This housing joins a SCARA robot's shoulder gear, bearing and motor to its base. z = 0 is the circular spline's seat, output upward; angles from +x, millimetres.

- Base: face at z −3 in a 136 recess, bore 106, six M6 on 120 from 30°, 5 mm dowel at 60°; screwed from above.
- Circular spline: 85 × 10, below z 0, twelve M4 × 16 on 75 from 0°.
- Motor adapter: face at z −21, spigot 85 × 6, four M4 on 96 from 0°.
- Lip seal: 80 × 8 from z 14.
- Crossed roller outer ring: 90 × 13 from z 28, pressed down by a clamp ring with twelve M4 on 98 from 15°.
- Zero pin: 4 mm, on 98 at 30°, from above.

A 63 mm flexible cup turns inside. The arm's rim, 136 inside, turns above z 15. Peak torque 137 N m, tilt 175 N m; grease inside. Quantity: 500 yearly.

Every main fit is round and on one axis, so the housing is turned from 6061-T6 and then drilled. The bores step outward from the cup's room of 67 to the seal at 80 and the bearing at 90.

The bearing seat is 12.7 deep for a 13 mm ring. The ring stands 0.3 proud, and the clamp ring presses on it and not on the housing.

The barrel is 106 across. That leaves 2 mm of metal on each side of the clamp screws' M4 threads. The flange is 134 across and 17 thick, so its top lies 1 mm under the turning arm. The M6 heads are sunk 8 mm to stay below that face, with 9 mm of flange under them.

At peak torque each circular spline screw has to hold 137 / 0.0375 / 12 = 304 N by friction.

The model, in FreeCAD:

```python
"""J1 housing."""

import math
import FreeCAD as App
import Part
from FreeCAD import Vector

UP, DOWN = Vector(0, 0, 1), Vector(0, 0, -1)
PITCH = {3: 0.5, 4: 0.7, 5: 0.8, 6: 1, 8: 1.25, 10: 1.5, 16: 2}  # ISO metric coarse
CLEAR = {3: 3.4, 4: 4.5, 5: 5.5, 6: 6.6, 8: 9, 10: 11}  # ISO 273 medium
LEAD_IN = 0.5


def circle_of(pcd, count, z, start=0):
    turns = [math.radians(start + 360 * k / count) for k in range(count)]
    return [Vector(pcd / 2 * math.cos(t), pcd / 2 * math.sin(t), z) for t in turns]


def drilled_depth(kind, d, depth):
    """How deep the full diameter of the drill goes."""
    return depth + {"blind": 2 * PITCH.get(d, 0), "ream": 1}.get(kind, 0)


ZERO_PIN = 4  # a setting pin of this size drops through two reamed holes when J1 or J2 stands at zero
BEARING_AT = 28
BEARING_WIDTH = 13
SEAL_AT = 14
OUTPUT_FACE, NIP = BEARING_AT + BEARING_WIDTH, 0.3
SEAT_END = OUTPUT_FACE - NIP  # both seats end short of the narrowest bearing (13 - 0.12), so that clamp ring and arm press on its rings alone
CLAMP_SCREWS = 12
RING_SUNK = 3  # the shoulder's housing stands in a spot face of the base


class J1:
    spline_d, spline_w, spline_pcd, screw, spline_screw_l = 85, 10, 75, 4, 16
    bearing, seal, cup_room, barrel_d, clamp_pcd = (60, 90), (70, 80), 67, 106, 98
    mount, flange_d, flange_t, mount_pcd, mount_dowel_at = -RING_SUNK, 134, 17, 120, 60
    spigot_d, spigot_play, foot = 106, 0.16, -21
    adapter_t, adapter_pcd, adapter_screw_l = 14, 96, 20
    dowel = 5


def drilled(kind, d, depth, at, way):
    """A set of holes, to be cut from the part; way points out of the material."""
    tools = []
    for p in at:
        length = depth + (1 if kind == "drill" else 0)
        hole = Part.makeCylinder(d / 2, length + LEAD_IN, p + way * LEAD_IN, way * -1)
        if kind in ("blind", "ream"):
            core = d - PITCH[d] if kind == "blind" else d - 0.2
            hole = hole.fuse(Part.makeCylinder(core / 2, drilled_depth(kind, d, depth), p, way * -1))
        tools.append(hole)
    return Part.makeCompound(tools)


def steps(*rows, edge=LEAD_IN, inside=False):
    """The outline of stepped diameters, rows (d, from, to) with z rising; the corners that stand out get a chamfer."""
    way, points = (1 if inside else -1), []
    for k, (d, low, high) in enumerate(rows):
        for z, other, along in ((low, rows[k - 1] if k else None, 1), (high, rows[k + 1] if k + 1 < len(rows) else None, -1)):
            proud = other is None or way * (other[0] - d) > 2 * edge
            points += [(d / 2 + way * edge, z), (d / 2, z + along * edge)][::along] if proud else [(d / 2, z)]
    return points


def turned(outside, inside):
    points = [Vector(r, 0, z) for r, z in outside + inside[::-1]]
    section = Part.Face(Part.makePolygon(points + points[:1]))
    return section.revolve(Vector(0, 0, 0), Vector(0, 0, 1), 360)


def housing_outline(j):
    rows = [(j.spigot_d - j.spigot_play, j.foot, j.mount), (j.flange_d, j.mount, j.mount + j.flange_t), (j.barrel_d, j.mount + j.flange_t, SEAT_END)]
    bores = [(j.spline_d, j.foot, 0), (j.cup_room, 0, SEAL_AT), (j.seal[1], SEAL_AT, BEARING_AT), (j.bearing[1], BEARING_AT, SEAT_END)]
    return steps(*rows), steps(*bores, inside=True)


def housing_holes(j):
    top, sunk = j.mount + j.flange_t, 8
    return {"circular spline": ("blind", j.screw, j.spline_screw_l - j.spline_w + 1, circle_of(j.spline_pcd, 12, 0), DOWN),
            "adapter": ("blind", j.screw, j.adapter_screw_l - j.adapter_t + 1, circle_of(j.adapter_pcd, 4, j.foot), DOWN),
            "dowel": ("ream", j.dowel, 6, circle_of(j.mount_pcd, 1, j.mount, j.mount_dowel_at), DOWN),
            "clamp ring": ("blind", j.screw, 10.5, circle_of(j.clamp_pcd, CLAMP_SCREWS, SEAT_END, 180 / CLAMP_SCREWS), UP),
            "zero pin": ("ream", ZERO_PIN, 8, circle_of(j.clamp_pcd, 1, SEAT_END, 30), UP),
            "screw heads": ("flat", 11, sunk, circle_of(j.mount_pcd, 6, top, 30), UP),
            "base screws": ("drill", CLEAR[6], j.flange_t - sunk, circle_of(j.mount_pcd, 6, top - sunk, 30), UP)}


outline = housing_outline(J1)
holes = housing_holes(J1).values()

piece = turned(*outline)
for each in holes:
    piece = piece.cut(drilled(*each))

result = piece
Part.show(result)
```
